This tumbler slides across a lock plug 9.8 mm in diameter, in a slot 4.65 × 1.16 mm, and must block it in its 10 mm bore until the right key is in. From the plug's axis, y up, a spring 1.4 mm in diameter at x 3 pushes it down from y 2 and should be 3.2 mm long with the key in; without the key it drops 0.9 mm. The key is 1.9 mm thick and passes a 2.4 mm wide keyway; its cut for this tumbler reaches y ±2.3 and its highest part y ±2.9. Three go into each lock, 90,000 a year, and the key can tilt by up to 0.17 mm.

The piece is flat and needed by the ten thousand, so I stamp it from 0.91 mm brass, which slides well on a plated key. Its ends follow the plug's 9.8 mm circle, so with the key in it lies flush.

The window is 2.4 mm wide, and its upper edge at y 2.3 rests on the key's cut. The lower edge is at −3.75, so the key's highest part still passes when it lifts the wafer 0.6 mm. That leaves webs of 1.0 mm at the sides and 1.15 mm below, about one thickness, which the punch can take. A tab out to x 3.4 has its top at y −1.2 and gives the spring its 3.2 mm. The outer corners are rounded 0.4 mm to lead the wafer into the bore when the key tilts.

The model, in CadQuery:

```python
"""Wafer B."""

import cadquery as cq

BORE_D = 10
PLUG_D = BORE_D - 0.2
WAFER_D, WAFER_W, WAFER_T, WAFER_SILL, WAFER_TAB = PLUG_D, 4.4, 0.91, 3.75, 3.4
WAFER_CORNER = 0.4  # leads a wafer into the bore when the key tilts in its keyway
SPRING_L = 3.2
SPRING_TOP = 2
KEY_T = 1.9
CUTS = {"A": 1.7, "B": 2.3, "C": 2.9}  # half the blade's width in a cut
CODE = "BCBABA"
KEYWAY_W = KEY_T + 0.5


def band(width, y0, y1, radius):
    """A rounded rectangle on the centre line, from y0 up to y1."""
    return (
        cq.Workplane("XY", origin=(0, y0, 0))
        .box(width, y1 - y0, WAFER_T, centered=(True, False, True))
        .edges("|Z")
        .fillet(radius)
    )


def make_wafer(cut):
    tab_top = SPRING_TOP - SPRING_L
    tab = cq.Workplane("XY", origin=(0, tab_top - 1.3, 0)).box(
        WAFER_TAB, 1.3, WAFER_T, centered=(False, False, True)
    )
    return (
        cq.Workplane("XY")
        .cylinder(WAFER_T, WAFER_D / 2)
        .intersect(cq.Workplane("XY").box(WAFER_W, BORE_D, WAFER_T))
        .edges("|Z")
        .fillet(WAFER_CORNER)
        .union(tab)
        .edges("|Z")
        .edges(cq.selectors.BoxSelector((0, -WAFER_SILL, -WAFER_T), (WAFER_TAB + 1, 0, WAFER_T)))
        .fillet(0.1)
        .cut(band(KEYWAY_W, -WAFER_SILL, CUTS[cut], 0.2))
    )


result = make_wafer(CODE[0])
```
